A lifting beam of cast aluminium meets a wooden pallet's end board through this pad, which must stop the pallet from sliding when the robot brakes at 1.2 m/s². Measured from the beam's middle and its centre line of support, the room for it on top runs from 296 to 512 mm along the beam; its outer limit is at 60 mm, and its inner limit slopes from −75 at 310 along to −11 at 512. The end board covers everything beyond 455 and brings about 2 kN. Height is scarce: no more than 4 mm. Dust and splinters fall on it, and 400 a year are needed.

Braking at 1.2 m/s² asks for a friction of only 0.12, which rubber on wood gives easily; dust is what could spoil it. So the pad has round studs with channels between them, where dirt can go.

It is pressed from natural rubber, a simple open tool for a flat part, and bonded to the beam so that no screw head meets the pallet. The sole is 1.5 mm and the studs another 1.5, 3 mm in all.

The outline is a four-sided field from 310 to 506 mm along, following the sloping inner edge, with 14 mm corners that resist peeling. The studs are 29 mm across at a pitch of 35, in staggered rows, and cover about 61 % of the area. Under the board that leaves roughly 1,700 mm²: 2,000 N gives about 1.2 MPa.

The part in FreeCAD (millimetres):

```python
"""Beam pad right."""

import math

import FreeCAD as App
import Part
from FreeCAD import Vector

PAD_SOLE, PAD_ROUND, STUD_D, STUD_HEIGHT, STUD_PITCH, STUD_ROW = 1.5, 14, 29, 1.5, 35, 29
BEAM_END_PAD = [(53, 303), (53, 506), (3, 506), (-45, 345)]


def rounded(points, radius):
    """A polygon with round corners."""
    corners = [Vector(x, y, 0) for x, y in points]
    arcs = []
    for i, corner in enumerate(corners):
        back = (corners[i - 1] - corner).normalize()
        ahead = (corners[(i + 1) % len(corners)] - corner).normalize()
        half = back.getAngle(ahead) / 2
        reach = radius / math.tan(half)
        middle = corner + (back + ahead).normalize() * (radius / math.sin(half) - radius)
        arcs.append((corner + back * reach, middle, corner + ahead * reach))
    edges = []
    for i, (start, middle, end) in enumerate(arcs):
        edges.append(Part.Arc(start, middle, end).toShape())
        edges.append(Part.LineSegment(end, arcs[(i + 1) % len(arcs)][0]).toShape())
    return Part.Face(Part.Wire(edges))


points = BEAM_END_PAD
first = (8, 410)

sole = rounded(points, PAD_ROUND)
studs = [(first[0] + row * STUD_ROW, first[1] + (k + row % 2 / 2) * STUD_PITCH) for row in range(-3, 4) for k in range(-4, 5)]

pad = sole.extrude(Vector(0, 0, PAD_SOLE))
inside = sole.makeOffset2D(-1.5).translated(Vector(0, 0, PAD_SOLE)).extrude(Vector(0, 0, STUD_HEIGHT))
pad = pad.multiFuse([
    Part.makeCylinder(STUD_D / 2, STUD_HEIGHT, Vector(x, y, PAD_SOLE)).common(inside)
    for x, y in studs
    if sole.distToShape(Part.Vertex(x, y, 0))[0] < 3
])

result = pad.removeSplitter()
Part.show(result)
```
